All of a robot's connections sit on this part, which covers a wall window 64 x 299.5 mm. From the window's lower left corner, M3 threads are at x = 4.5 and 56.5, y = -5 and 304. At x = 56 stand a 25-way D-sub (y = 272, screws 47.04 apart), a 36-way mini D (217, 39.8), an RJ45 body of 14 x 16 (174) and a 9-way D-sub (137.5, 24.99). Seventeen 3 mm lamps run down from (5, 296) at 10 mm pitch; their board's posts are at x = 22.5, y = 119, 206 and 293. At y = 53, two 6 mm switches and two 8 mm fittings stand at x = 7.5, 22.5, 37.5 and 52.5. The mains inlet, 42 x 26 with screws 50 apart, centres on (29.5, 20), and an M4 earth stud on (36.5, 89). Plugs are pushed and pulled by hand; 150 a year.

Nearly every feature is an opening in one plane, so the panel is flat 5052 sheet, laser-cut and painted. At 1.5 mm it suits snap-in and press-in parts. It measures 70 x 317 mm, enough to lap the window and reach the four screws.

The D-sub openings are 11.4 mm wide, and 42.5 and 20.5 mm long, so the rear shells pass from the front. Separate screw holes would leave webs of about 0.6 mm beside them, which would burn or bend. One 3.4 mm slot from screw to screw removes the web; the socket's flange covers it.

The RJ45 and inlet openings have 0.2 mm of play on each side. Switch and fitting holes are 0.2 mm over their threads. Lamp holes are 3 mm for ribbed light pipes. The board's posts and the earth stud are pressed in, so no screw heads show beside the lamps. On the back, a disc 10 mm across round the earth stud is masked from paint, so that lug and washer meet bare metal.

The sheet alone is too limp for plugs to be pulled. Only the four screws hold it outward, 309 mm apart, and beside the sockets about 55 mm of its width is left: 40 N on the 36-way plug would bow it by 3 mm if its ends stay clamped, and by 15 mm if they hinge. So an aluminium angle of 15 x 15 x 1.5 mm, 198 mm long, stiffens it from behind, from x = 32 to 47 and y = 97 to 295. Its upright leg stands at x = 32, away from the sockets, so that fingers still reach their backs. Four pressed-in M3 studs at x = 40.5, y = 106, 166, 226 and 286 pass through 3.4 mm holes in the angle and take nuts. Even if the ends hinge, the same pull then bows the panel by about 2.5 mm at most, near the angle's lower end; what still bends is the 102 mm of bare sheet from there to the lower screws. The angle is a piece of its own, cut from stock profile; the model shows the panel alone, with the 3 mm holes for the studs.

The model, in CadQuery:

```python
"""Connector panel, seen from outside, with its back at z = 0.

The origin is the panel's centre, 31.5 to the right of the window's lower left corner and 149.5 above it.
The places below count from the robot's axis and floor; there that corner is (-186.5, 201).
"""

import cadquery as cq

CLEAR = {2: 2.4, 3: 3.4, 4: 4.5, 5: 5.5, 6: 6.6, 8: 9}
CLINCH = {3: (4.2, 6.3, 1.5), 4: (5.4, 7.9, 2)}  # shank, body, height
SHEET = 1.5
PANEL_X = (-190, -120)
PANEL_Z = (192, 509)
PANEL_SCREWS = [(x, z) for x in (-182, -130) for z in (196, 505)]
LAMP_X, LAMP_TOP, LAMP_PITCH, LAMP_COUNT, LAMP_D = -181.5, 497, 10, 17, 3
LAMPS = [(LAMP_X, LAMP_TOP - LAMP_PITCH * k) for k in range(LAMP_COUNT)]
SOCKET_X = -130.5
SOCKETS = {"Signal socket": (473, 47.04, 39, 41.3), "Pendant socket": (418, 39.8, 31, 32.3), "Stop socket": (338.5, 24.99, 17, 19.3)}  # height, screw spacing, nose, rear shell: D-sub 25, mini D 36, D-sub 9
SHELL_W, SHELL_ROOM = 10.7, (0.7, 1.2)  # IEC 60807-3: the cut-outs are 11.4 x 42.5 and 11.4 x 20.5
JACK_Z, JACK = 375, (14, 16)
ROW = [(-179 + 15 * k, 254) for k in range(4)]  # mode switch, brake release, two fittings
SWITCH_HOLE, FITTING_HOLE = 6.2, 8.2
INLET_AT = (-157, 221)
INLET_BODY = (42, 26)
INLET_PITCH = 50
LAMP_BOARD_AT = (-172.5, 407)
LAMP_BOARD_HOLES = [(8.5, y) for y in (-87, 0, 87)]
PANEL_EARTH = (-150, 290)
STIFFENER_STUDS = [(-146, 307 + 60 * k) for k in range(4)]  # M3, pressed in; they hold the angle behind the panel


def about(centre, points):
    return [(centre[0] + a, centre[1] + b) for a, b in points]


INLET_SCREWS = about(INLET_AT, [(-INLET_PITCH / 2, 0), (INLET_PITCH / 2, 0)])
PANEL_AT = (sum(PANEL_X) / 2, sum(PANEL_Z) / 2)
LAMP_STANDOFFS = about(LAMP_BOARD_AT, LAMP_BOARD_HOLES)


def here(points):
    return about((-PANEL_AT[0], -PANEL_AT[1]), points)


def rounded_plate(at, width, height, radius):
    return (
        cq.Workplane("XY")
        .pushPoints(here([at]))
        .rect(width, height)
        .extrude(SHEET)
        .edges("|Z")
        .fillet(radius)
    )


panel = rounded_plate(PANEL_AT, PANEL_X[1] - PANEL_X[0], PANEL_Z[1] - PANEL_Z[0], 2)

for z, pitch, _, shell in SOCKETS.values():
    slot = (
        cq.Workplane("XY")
        .pushPoints(here([(SOCKET_X, z)]))
        .slot2D(pitch + CLEAR[3], CLEAR[3], 90)
        .extrude(SHEET)
    )
    panel = panel.cut(rounded_plate((SOCKET_X, z), SHELL_W + SHELL_ROOM[0], shell + SHELL_ROOM[1], 1)).cut(slot)

panel = panel.cut(rounded_plate(INLET_AT, INLET_BODY[0] + 0.4, INLET_BODY[1] + 0.4, 2))
panel = (
    panel.faces(">Z")
    .workplane(origin=(0, 0, 0))
    .pushPoints(here([(SOCKET_X, JACK_Z)]))
    .rect(JACK[0] + 0.4, JACK[1] + 0.4)
    .cutBlind(-SHEET)
)

for points, d in (
    (PANEL_SCREWS + INLET_SCREWS, CLEAR[3]),
    (LAMPS, LAMP_D),
    (ROW[:2], SWITCH_HOLE),
    (ROW[2:], FITTING_HOLE),
    (LAMP_STANDOFFS, CLINCH[3][0]),
    ([PANEL_EARTH], 4),
    (STIFFENER_STUDS, 3),
):
    panel = panel.faces(">Z").workplane(origin=(0, 0, 0)).pushPoints(here(points)).hole(d)

result = panel
```
